This is the output shaft of a servo motor. Positions are in millimetres behind the mounting face.

- Output end: 24 k6, 50 long, in front of the face; M8 centre thread, no key.
- Lip seal for 30 mm, running at 2.5.
- Front bearing 30 × 62 × 16, at 11.5 to 27.5, held both ways.
- Rotor sleeve, bore 32, at 38 to 98; key 10 × 8 × 56.
- Brake hub, bore 25, at 129 to 151; key 8 × 7 × 20; 15 N m.
- Rear bearing 20 × 47 × 14, at 158 to 172, held both ways on the shaft.
- Encoder hub, bore 10, drawn on by an M4 centre screw; the shaft ends at 192.
- Loads: 800 N radial at the middle of the output end, 200 N inwards, 27 N m peak, 3,000 rpm.
- 3,000 a year.

Everything slides on from one end or the other, so the shaft is thickest at a 37 mm collar between front bearing and rotor sleeve and steps down both ways: 30 and 24 mm to the front; 32, 30, 25, 20 and 10 mm to the rear. The collar stops the front bearing and the sleeve; the steps down to 25 and 20 mm stop the brake hub and the rear bearing.

It is turned from C45 bar. The highest bending stress is at the 24 mm shoulder, where an undercut leaves 23.4 mm: 800 N × 25 mm gives 16 MPa, with 11 MPa of shear at peak torque, which C45 carries easily. A stronger steel would bring nothing. C45 also takes induction hardening, which the seal's track needs.

Circlip grooves hold both bearings and the brake hub against their shoulders. The sleeve's seat is 0.04 mm oversize for a press fit, with a 1.5 mm lead-in. Closed-end keyways are milled 5 and 4 mm deep. The seats are ground between centres, so that they run true to one another. In a plain 90° mouth, a 60° centre would ride on the thread's edge. Both end threads therefore have 60° centres, 12.2 mm wide at the M8 and 6.7 mm at the M4 (DIN 332, form D), with a relief behind the cone, so that the threads begin 6 and 3.2 mm deep. A 10 mm centre screw, which reaches 6 mm into the shaft, would then hold the encoder hub by only 2.8 mm of thread. The encoder's designer is asked for a 12 mm screw, which holds by 4.8 mm.

No grinding wheel can cut a sharp corner between seat and shoulder, and the fillet that it leaves can hold a hub off its shoulder. The corners at 0, 27.5, 38, 129 and 158 therefore have undercuts, 0.3 mm deep and 2.5 mm wide, turned before grinding and rounded by 0.3 mm at the shoulder.

The model, in CadQuery:

```python
"""Shaft, along z: the mounting face is at z = 0 and the output end at z = 50, so places behind the face are negative."""

import math
import cadquery as cq

PITCH = {3: 0.5, 4: 0.7, 5: 0.8, 8: 1.25}  # ISO coarse threads
LEAD = 0.5
FRONT_BEARING, FRONT_Z = (30, 62, 16), -27.5  # 6206
SHEET = 0.5
SHEETS = 120
STACK, STACK_Z = SHEET * SHEETS, -98
SHAFT_D, SHAFT_L, SHAFT_THREAD = 24, 50, (8, 19)  # DIN 748 shaft end, k6, with its shoulder in the flange face
COLLAR_D, SEAT_D, NECK_D, STUB_D = 37, 32, 30, 10
STUB_Z, TAIL_Z, TAIL_THREAD = -176, -192, (4, 10)
CENTRES = {4: (6.7, 4.3, 3.2), 8: (12.2, 8.4, 6)}  # DIN 332, form D: mouth, relief, and how deep the thread begins
UNDERCUT_DEEP, UNDERCUT_W, UNDERCUT_FLOOR = 0.3, 2.5, 1.4  # beyond its floor, an undercut rises gently to the seat
ROTOR_KEY = (10, 8, 56, 5)
BRAKE_KEY = (8, 7, 20, 4)
SHAFT_CLIPS = {30: (28.6, 1.5, 5, 3.5), 25: (23.9, 1.2, 4.4, 3), 20: (19, 1.2, 4, 2.6)}  # DIN 471: groove, thickness, lug, width
SHIELD_Z = -156
REAR_BEARING = (20, 47, 14)
REAR_Z = -172
BRAKE_BORE = 25
BRAKE_FLANGE = 5
BRAKE_HUB = (38, 22)
BRAKE_HUB_Z = SHIELD_Z + BRAKE_FLANGE


def turned(profile):
    """A closed profile of (diameter, z), revolved about z."""
    points = [(d / 2, z) for d, z in profile]
    return cq.Workplane("XZ").polyline(points).close().revolve(360, (0, 0, 0), (0, 1, 0))


def centre(d, level, way):
    """A 60 degree centre in the mouth of a thread that runs from level along way."""
    mouth, relief, deep = CENTRES[d]
    cone = (mouth - relief) / 2 / math.tan(math.radians(30))
    return turned([(0, level), (mouth, level), (relief, level + way * cone), (relief, level + way * deep), (0, level + way * deep)])


def tapped(d, level, depth):
    """A blind thread, with the tap drill two pitches deeper; the sign of depth is its way."""
    core, floor = d - PITCH[d], level + depth + math.copysign(2 * PITCH[d], depth)
    return turned([(0, level), (d, level), (d, level + depth), (core, level + depth), (core, floor), (0, floor)])


FRONT_SEAT = FRONT_Z + FRONT_BEARING[2]
BRAKE_SHOULDER, REAR_SHOULDER = BRAKE_HUB_Z + BRAKE_HUB[1], REAR_Z + REAR_BEARING[2]
UNDERCUTS = [0, FRONT_Z, STACK_Z + STACK, BRAKE_SHOULDER, REAR_SHOULDER]  # where ground seats meet their shoulders
SHAFT_FRONT = [(SHAFT_D, SHAFT_L, 0.5), (FRONT_BEARING[0] + 0.01, 0, 1), (COLLAR_D, FRONT_Z, LEAD)]  # diameter, where it begins, length of its lead-in
SHAFT_REAR = [(STUB_D - 0.02, TAIL_Z, LEAD), (REAR_BEARING[0] + 0.01, STUB_Z, LEAD), (BRAKE_BORE - 0.03, REAR_SHOULDER, LEAD), (NECK_D, BRAKE_SHOULDER, LEAD),
              (SEAT_D + 0.04, STACK_Z - 1.5, 1.5), (COLLAR_D, STACK_Z + STACK, LEAD)]
CLIP_Z = {30: FRONT_SEAT, 25: BRAKE_HUB_Z - SHAFT_CLIPS[25][1], 20: REAR_Z - SHAFT_CLIPS[20][1]}
CLIP_GROOVES = [(groove, CLIP_Z[d] - (0 if d == 30 else 0.1), thick + 0.1) for d, (groove, thick, _, _) in SHAFT_CLIPS.items()]
KEYWAYS = [(ROTOR_KEY, SEAT_D, STACK_Z + STACK / 2), (BRAKE_KEY, BRAKE_BORE, BRAKE_HUB_Z + BRAKE_HUB[1] / 2)]


def stepped(steps, way):
    """The outline of a row of shaft steps that rise along way."""
    points = []
    for d, z, lead in steps:
        if z in UNDERCUTS:
            seat = points[-1][0]
            points += [(seat, z - way * UNDERCUT_W), (seat - 2 * UNDERCUT_DEEP, z - way * UNDERCUT_FLOOR)]
        points += [(points[-1][0], z)] if points else []
        points += [(d - 2 * LEAD, z), (d, z + way * lead)]
    return points


shaft = turned([(0, SHAFT_L), *stepped(SHAFT_FRONT, -1), *stepped(SHAFT_REAR, 1)[::-1], (0, TAIL_Z)])
rims = shaft.edges("%CIRCLE").vals()  # the smallest at each shoulder is its undercut's corner
corners = [min((e for e in rims if abs(e.Center().z - z) < 0.01), key=lambda e: e.radius()) for z in UNDERCUTS]
shaft = shaft.newObject(corners).fillet(UNDERCUT_DEEP)

for d, z, width in CLIP_GROOVES:
    shaft = shaft.cut(turned([(d, z), (COLLAR_D, z), (COLLAR_D, z + width), (d, z + width)]))

for (width, height, length, deep), d, z in KEYWAYS:
    keyway = cq.Workplane("ZX").workplane(offset=d / 2 - deep).center(z, 0).slot2D(length, width).extrude(height)
    shaft = shaft.cut(keyway)

shaft = (
    shaft.cut(tapped(SHAFT_THREAD[0], SHAFT_L, -SHAFT_THREAD[1]))
    .cut(tapped(TAIL_THREAD[0], TAIL_Z, TAIL_THREAD[1]))
    .cut(centre(SHAFT_THREAD[0], SHAFT_L, -1))
    .cut(centre(TAIL_THREAD[0], TAIL_Z, 1))
)

result = shaft
```
